Takes the landing of a prosthetic foot under the rear of its blade.

- Datum: on the blade's underside, square below the point where the foot's axis meets its upper face; distances along the underside.
- Floor: 25° to the face, 40 mm below it at 10 mm behind the datum, deeper to the rear.
- Aluminium plate that holds the part: pad 43 × 18 × 6 mm, centred 14 mm behind, under a 0.5 mm liner. Its 4.5 mm tongue reaches 25 mm ahead, 2 mm off the blade, with a 10 mm hole 14 mm ahead.
- Two M8 bolts in the pad, 28 mm apart, heads 14 mm. They and a straight driver enter from below.
- Load: 1,839 N each step, with at least 6 mm of give at a landing tilted 15°; 4,880 N once.
- Room: 52 mm wide, 40 mm ahead, 35 mm behind.
- Water and sand must get out.
- 1,500 a year.

A soft part that must grip a metal plate for two bolts to hold is best moulded round it. TPU of 92 Shore A is injected over the primed plate, round the tongue and through its hole.

The wedge is 47 mm wide at the blade and tapers 14.5° at the sides and front, to about 26 mm at the tread, which the bolts' notches narrow to 13 mm. The sole is curved to 250 mm so that it rolls.

A solid wedge would be too stiff. Three pockets on each side leave a 7 mm spine, 5 mm ribs and a 5 mm sole. They open sideways, so they drain, and each mould half forms its own side with 1° of draft. The estimate is 8 mm of give at a strike, still to be tested.

The rear pockets bare the plate at the bolts. Notches of 15 mm through the sole let the heads and the driver in.

CAD program (CadQuery, mm):

```python
"""Heel cushion. Ribbed wedge of polyurethane elastomer that takes the landing. It is moulded over the washer plate, round the
tongue and through its hole, so the two blade bolts hold it."""

from math import asin, atan, cos, hypot, radians, sin, sqrt, tan
import cadquery as cq

HEEL_RISE = 10
SLOPE = 25  # of the rear blade
SEAT_Z = 50.5  # where the blade's upper face crosses the foot's axis
LAMINATE = dict(prepreg="carbon fibre and toughened epoxy, 58 % fibre", ply=0.25, density=1.55, modulus_mpa=84000,
                strength_mpa=920, half_stack=(45, 0, 0, 45, 0, 0, 45, 0, 0, 45, 0, 45, 0, 45, 0, 45, 0, 45, 0))
ROOT_T = 2 * len(LAMINATE["half_stack"]) * LAMINATE["ply"]  # thickness of the blade above the cushion
ROCKER_R = 250
EDGE_BREAK = 0.3
BOLT_SPAN, BOLT_S, BOLT_HOLE_D = 28, 14, 8.4
PLATE_L, PLATE_W, PLATE_T, PLATE_SEAT_D = 43, 18, 6, 10.2  # the washer plate's pad, and its seats for the sleeves round the bolts
TONGUE_L, TONGUE_R, TONGUE_STEP, TONGUE_HOLE_D = 28, 11, 1.5, 10  # its tongue in the heel, to the tip's centre
TONGUE_ROOT_R = 10  # the step runs out in this radius, since each heel strike bends the tongue there
SLEEVE_SEAT_L = 2
LINER_T = 0.5
HEEL_W, HEEL_FRONT_S, HEEL_REAR_S, HEEL_TOP_R, HEEL_BOTTOM_R = 47, -30, 31, 17, 6
HEEL_DEPTH, HEEL_TAPER, HEEL_REAR_TAPER, HEEL_EDGE_R = 55, 14.5, 1, 2.5
HEEL_Y = 30  # where its sole, curved like the forefoot's, stands in the shoe
HEEL_SPINE, HEEL_RIB, HEEL_SOLE_T, HEEL_SKIN_T = 7, 5, 5, 2.5  # walls between the pockets in its sides
HEEL_POCKET_L, HEEL_POCKET_R, HEEL_DRAFT = 10, 2, 1
HEEL_WELL_D, HEEL_PLAY = 15, 0.5  # way for a bolt and its driver; room round the plate liner
seat = cq.Location((0, 0, SEAT_Z)) * cq.Location((0, 0, 0), (1, 0, 0), SLOPE)
underside = seat * cq.Location((0, 0, -ROOT_T))
BOLTS = [(side * BOLT_SPAN / 2, BOLT_S) for side in (-1, 1)]
PLATE_DEPTH = LINER_T + PLATE_T  # of its outer face, under the blade
plate_place = (0, BOLT_S, -PLATE_DEPTH)  # in the heel cushion
TONGUE_RUN_OUT = sqrt(TONGUE_ROOT_R**2 - (TONGUE_ROOT_R - TONGUE_STEP) ** 2)
TONGUE_ROOT_Y = -(PLATE_W + HEEL_PLAY) / 2 - TONGUE_RUN_OUT  # on the plate; the run-out ends where the cushion's skin does


def plate_plan():
    """A pad across both bolts, and a tongue that narrows toward the toe."""
    end_x = (PLATE_L - PLATE_W) / 2
    lean = atan(end_x / TONGUE_L) + asin((PLATE_W / 2 - TONGUE_R) / hypot(end_x, TONGUE_L))  # of the tongue's sides
    return (
        cq.Workplane()
        .moveTo(0, PLATE_W / 2)
        .lineTo(end_x, PLATE_W / 2)
        .tangentArcPoint((end_x + PLATE_W / 2 * cos(lean), -PLATE_W / 2 * sin(lean)), relative=False)
        .lineTo(TONGUE_R * cos(lean), -TONGUE_L - TONGUE_R * sin(lean))
        .tangentArcPoint((0, -TONGUE_L - TONGUE_R), relative=False)
        .mirrorY()
    )


def make_washer_plate():
    """Its pad spreads the pull of both bolts over the laminate. Its tongue stands off the blade inside the heel
    cushion, and holds the cushion's nose up when the heel strikes."""
    step = (
        cq.Workplane("YZ", origin=(0, TONGUE_ROOT_Y, PLATE_T - TONGUE_STEP))
        .moveTo(-2 * TONGUE_L, 0)
        .hLine(2 * TONGUE_L)
        .tangentArcPoint((TONGUE_ROOT_R, TONGUE_ROOT_R))
        .hLine(-2 * TONGUE_L - TONGUE_ROOT_R)
        .close()
        .extrude(BOLT_SPAN, both=True)
    )
    return (
        plate_plan()
        .extrude(PLATE_T)
        .cut(step)
        .faces(">Z").workplane(origin=(0, 0, PLATE_T))
        .pushPoints([(0, -TONGUE_L)])
        .hole(TONGUE_HOLE_D)
        .faces(">Z").workplane(origin=(0, 0, PLATE_T))
        .rarray(BOLT_SPAN, 1, 2, 1)
        .cboreHole(BOLT_HOLE_D, PLATE_SEAT_D, SLEEVE_SEAT_L)
        .faces(">Z").edges(cq.selectors.RadiusNthSelector(0))
        .chamfer(EDGE_BREAK)
    )


def heel_axle():
    """Centre of the curve of the cushion's sole."""
    return cq.Plane(underside).toLocalCoords(cq.Vector(0, HEEL_Y, HEEL_RISE + ROCKER_R))


def heel_wedge():
    sections = []
    for depth, radius in ((0, HEEL_TOP_R), (HEEL_DEPTH, HEEL_BOTTOM_R)):
        inset = depth * tan(radians(HEEL_TAPER))
        front, rear = HEEL_FRONT_S + inset, HEEL_REAR_S - depth * tan(radians(HEEL_REAR_TAPER))
        section = cq.Sketch().rect(HEEL_W - 2 * inset, rear - front).vertices().fillet(radius)
        sections.append(section.moved(cq.Location((0, (front + rear) / 2, -depth))))
    axle = heel_axle()
    rocker = cq.Workplane("YZ").center(axle.y, axle.z).circle(ROCKER_R).extrude(HEEL_W, both=True)
    return (
        cq.Workplane()
        .placeSketch(*sections)
        .loft(ruled=True)
        .intersect(rocker)
        .faces("%CYLINDER").edges()
        .fillet(HEEL_EDGE_R)
    )


def heel_pockets():
    """Side view of the pockets. The rear one bares the washer plate for a bolt's head; the others lie under the tongue."""
    front, axle = BOLT_S - HEEL_WELL_D / 2, heel_axle()
    return (
        cq.Sketch()
        .push([(front + HEEL_WELL_D / 2, HEEL_POCKET_R - HEEL_DEPTH / 2)])
        .rect(HEEL_WELL_D, HEEL_DEPTH)
        .reset()
        .push([(front - k * (HEEL_POCKET_L + HEEL_RIB) + HEEL_POCKET_L / 2, -PLATE_DEPTH - HEEL_SKIN_T - HEEL_DEPTH / 2)
               for k in (1, 2)])
        .rect(HEEL_POCKET_L, HEEL_DEPTH)
        .reset()
        .push([(axle.y, axle.z)])
        .circle(ROCKER_R - HEEL_SOLE_T, mode="i")
        .reset()
        .vertices()
        .fillet(HEEL_POCKET_R)
        .reset()
    )


wedge, pockets, plate = heel_wedge(), heel_pockets(), make_washer_plate()
one_side = (
    cq.Workplane("YZ", origin=(HEEL_SPINE / 2, 0, 0))
    .placeSketch(pockets)
    .extrude(HEEL_W / 2, taper=-HEEL_DRAFT)
)
heel = wedge.cut(one_side).cut(one_side.mirror("YZ"))

# Notches in the sole, through which the bolts and a straight driver go in
notches = (
    cq.Workplane(origin=(0, 0, -PLATE_DEPTH))
    .pushPoints(BOLTS)
    .circle(HEEL_WELL_D / 2)
    .extrude(-HEEL_DEPTH)
)
heel = heel.cut(notches)

# Room for the plate liner and the washer plate
liner = cq.Workplane(origin=(0, BOLT_S, 0)).rect(2 * HEEL_W, PLATE_W + HEEL_PLAY).extrude(-LINER_T)
heel = heel.cut(liner).cut(plate.translate(plate_place))

result = heel
```
